Datum: the 3 mm pin on which this part rocks. It latches a bottle's flip cover and releases it under a thumb.
- Pocket: 17.1 mm wide, floor 3 behind the pin, lower edge 14 below. Two stop pads at the sides, 3.6 wide, 2 behind the pin, start 10.2 below it. Above the right-hand pad the floor has a recess, up to 5.8 below the pin. Its back is curved at a radius of 33.4 about the bottle's axis, which is 37 behind the pin: 4.2 behind the pin at 6.4 mm right of centre, 4.6 at 8.
- Cover's ledge: 10 wide, top 8.5 above, front edge 0.8 in front of the pin; pulls up with 8 N. Closing, it comes down from above and must push past. The cover's hood leaves 12.6 above the pin.
- Return spring: 4.5 mm coil, 9 below; 5.3 long at rest, giving 4 N. A peg on the pocket's floor, 3.2 across and 1.5 long, centres it.
- Lock: when on, a fixed bolt tip stands behind the button, from 6.5 mm right of centre outward, 6.1 to 9.9 below. Its front is curved at a radius of 35.1 about the bottle's axis: 2.5 behind the pin at 6.5 mm right of centre, 2.8 at 8. The button must then bear 50 N.
- Unlocked, 15 N at most opens it.
- Splashes, 70 °C; 100,000 a year.

Acetal slides well on a steel pin and on the cover's ledge, and is strong enough for the lock's small contact. The button is injection-moulded, with side pins for its 3.2 mm hole.

The face is 16.5 × 25 mm, slightly crowned. The back is hollow with rims of 2 mm at the sides and 1.3 mm at the bottom, which avoids a thick lump. The hollow's upper wall is the hook. It reaches 0.7 mm behind the pin and so holds 1.5 mm of ledge, almost straight above the pin, where the ledge's pull hardly turns the button. A ramp on top lets the closing ledge push it aside.

Rocking 12.5° clears the ledge by 0.35 mm, and the lower edge, moving 2.8 mm, then lies flat on the stop pads. Ribs above the pin meet the pocket's floor at rest.

A foot on the right rim faces the bolt's tip. With 50 N on the thumb, 10 mm below the pin, it carries 65 N over about 1.5 × 1.7 mm, or 25 MPa.

Pressed home, the button's spring peg, 1.2 mm long, clears the peg on the pocket's floor by 0.3 mm, and the foot clears the back of its recess by 0.15 mm. A peg of 1.5 mm would come within 0.01 mm, and a foot 0.1 mm longer within 0.05 mm, so either might stop the button before the pads do. Locked, the foot stands 0.2 mm off the bolt's tip; taking up that gap costs the hook 0.2 of its 1.5 mm hold.

The model, in CadQuery:

```python
"""Button. The origin is on the pin's axis, midway across; y runs to the back, z up.

FLOOR_Y, STOP_Y, LEDGE_Y and PIVOT are measured from the bottle's axis and the lid's lower edge.
"""

from math import cos, radians, sin
import cadquery as cq

DRAFT = 1
LID_H = 22
FLOOR_Y = -34
STOP_Y = -35
PIN_FREE = 3.2
PIVOT = (-37, 17)
LEDGE_Y = -37.8
BUTTON_W, BUTTON_TOP, BUTTON_LOW = 16.5, 12, -13
BUTTON_CORNER, BUTTON_FACE = 2.5, -4.4
BUTTON_BACK, BUTTON_RIM, FOOT_Z, FOOT_H = -2.3, 2, -8.5, 1.7
HOOK_Z, HOOK_OVER, ROCK = 8.5, 1.5, 12.5
PEG_D, PEG_L, PEG_Z = 3.2, 1.2, -9  # short enough to clear the floor's peg when pressed
BOLT_PLAY = 0.2
ANVIL_R = 33.4
TIP_T = 1.6
TIP_OUT = ANVIL_R + BOLT_PLAY / 2 + TIP_T


def rounded_block(y, z_low, z_top, width, radius, depth, taper):
    """A drafted block with rounded corners, from y towards the back."""
    profile = cq.Sketch().rect(z_top - z_low, width).vertices().fillet(radius)
    return (
        cq.Workplane("ZX", origin=(0, y, (z_low + z_top) / 2))
        .placeSketch(profile)
        .extrude(depth, taper=taper)
    )


floor, hook = FLOOR_Y - PIVOT[0], LEDGE_Y + HOOK_OVER - PIVOT[0]
stop = lambda z: (STOP_Y - PIVOT[0] + z * sin(radians(ROCK))) / cos(radians(ROCK))  # lies on the pocket's stop pads when pressed
low, top, half = BUTTON_LOW - 1, BUTTON_TOP + 1, BUTTON_W / 2

button = rounded_block(BUTTON_FACE - 0.1, BUTTON_LOW, BUTTON_TOP, BUTTON_W, BUTTON_CORNER, 10, DRAFT)

# Crowned face; behind it the ramped hook, the rest and the stop
side = (
    cq.Workplane("YZ")
    .moveTo(BUTTON_FACE + 0.5, low)
    .threePointArc((BUTTON_FACE, (low + top) / 2), (BUTTON_FACE + 0.5, top))
    .lineTo(hook - 2.7, top)
    .lineTo(hook, HOOK_Z + 0.5)
    .lineTo(hook, 6)
    .lineTo(2.5, 4.2)
    .lineTo(floor, 4)
    .lineTo(floor, 0)
    .lineTo(2.1, -2.1)
    .lineTo(0.3, -3.6)
    .lineTo(stop(-10.5), -10.5)
    .lineTo(stop(low), low)
    .close()
    .extrude(BUTTON_W, both=True)
)
button = button.intersect(side).faces("<Y").edges().fillet(0.7)

# Hollow back, whose upper wall is the hook's holding face
button = button.cut(
    rounded_block(BUTTON_BACK, BUTTON_LOW + 1.3, HOOK_Z, 2 * (half - BUTTON_RIM), 1, 8, -DRAFT)
)
peg = (
    cq.Workplane("ZX", origin=(0, BUTTON_BACK, PEG_Z))
    .circle(PEG_D / 2)
    .extrude(PEG_L, taper=3)
)
button = button.union(peg)

# Foot on the right rim, which bears on the bolt's tip
foot = (
    cq.Workplane("YZ", origin=(half - BUTTON_RIM + 0.1, 0, 0))
    .polyline([
        (-1, FOOT_Z - 1.7),
        (2.1, FOOT_Z),
        (3, FOOT_Z + 0.05),
        (3, FOOT_Z + FOOT_H),
        (-1, FOOT_Z + FOOT_H + 0.8),
    ])
    .close()
    .extrude(BUTTON_RIM - 0.3)
)
bolt = (
    cq.Workplane("XY", origin=(0, -PIVOT[0], 0))
    .circle(TIP_OUT + BOLT_PLAY)  # also keeps the foot off the back of its recess when pressed
    .extrude(LID_H, both=True)
)
button = button.union(foot.cut(bolt))

# Nib at the lower edge
nib = cq.Workplane("XY", origin=(0, BUTTON_BACK - 0.3, BUTTON_LOW)).box(1.4, 1.2, 0.8)
button = button.union(nib)

pin = cq.Workplane("YZ").circle(PIN_FREE / 2).extrude(BUTTON_W, both=True)
result = button.cut(pin)
```
